On a spot welding gun, a copper electrode shank, 35 mm thick, plugs into the end of a copper arm tube, 50 mm outside. The tube's end has a slit 6 mm wide and 34 long on its rear side. Design the collar that closes this slit end on the shank, so that it sits without shake and passes 10 kA pulses.

Measured up from the tube's end, a locking screw sticks out of the rear from 44 mm on. It holds the shank against pull-out, but the grip must resist rocking: the 6 kN tip force acts 120 mm to one side. Car-body flanges enter from that side, so stay within 35 mm of the tube's axis there. Spatter and splashed water. We fit 1,500 a year.

I want all the squeeze over the slit and little metal on the panel's side. The collar is a 60 mm ring with a 50 mm bore, so it reaches only 30 mm toward the panel. Its lug points to the rear, 28 mm wide and out to 45 mm, with the collar's own 2 mm slit over the tube's.

At 36 mm high it covers the whole slit and stays 8 mm below the locking screw. Two M8 screws cross the lug, one above the other, and thread into its far half, so no nuts stick out.

The ring is only 5 mm thick. The screws pull 36 mm from the tube's axis, but the middle of the ring's wall lies at 27.5 mm. With 20 kN in each screw the ring so carries up to 40,000 × 36 / 27.5 = 52,400 N, which is 52,400 / (5 × 36) = 291 MPa, plus some bending beside the lug. That is over the yield of 6061, about 275 MPa, so I take 7075-T6, which has about twice the strength. It is milled from a block, drilled in a jig and slit last, while the ring is still closed and stiff.

CAD program (CadQuery, mm):

```python
"""Shank collar."""

import cadquery as cq

CLEAR = {8: 9}  # ISO 273
FIXED_D = 50
COLLAR_D, COLLAR_H, COLLAR_LUG = 60, 36, (28, 45)  # round the arm's slit end; the lug's width and reach
COLLAR_BOLTS = [(COLLAR_LUG[1] - 9, COLLAR_H / 2 + z) for z in (-9, 9)]
SLIT = 2

half, reach = COLLAR_LUG[0] / 2, COLLAR_LUG[1]
corner_y = ((COLLAR_D / 2) ** 2 - half**2) ** 0.5  # where the lug leaves the ring

lug = (
    cq.Workplane("XY")
    .center(0, reach / 2)
    .rect(2 * half, reach)
    .extrude(COLLAR_H)
    .edges("|Z and >Y")
    .fillet(2)
)

collar = (
    cq.Workplane("XY")
    .circle(COLLAR_D / 2)
    .extrude(COLLAR_H)
    .union(lug)
    .edges("|Z")
    .edges(cq.selectors.BoxSelector((-half - 1, corner_y - 1, -1), (half + 1, corner_y + 1, COLLAR_H + 1)))
    .fillet(5.5)
)

bore = cq.Workplane("XY").circle(FIXED_D / 2).extrude(COLLAR_H)
slit = cq.Workplane("XY").center(0, reach / 2).rect(SLIT, reach).extrude(COLLAR_H)

# clearance holes on the -X side of the slit, tapped holes on the other
bolts = cq.Workplane("YZ").pushPoints(COLLAR_BOLTS).circle(CLEAR[8] / 2).extrude(-half - 0.5)
taps = cq.Workplane("YZ").pushPoints(COLLAR_BOLTS).circle(8 / 2).extrude(half + 0.5)

result = collar.cut(bore).cut(bolts).cut(taps).cut(slit)
```
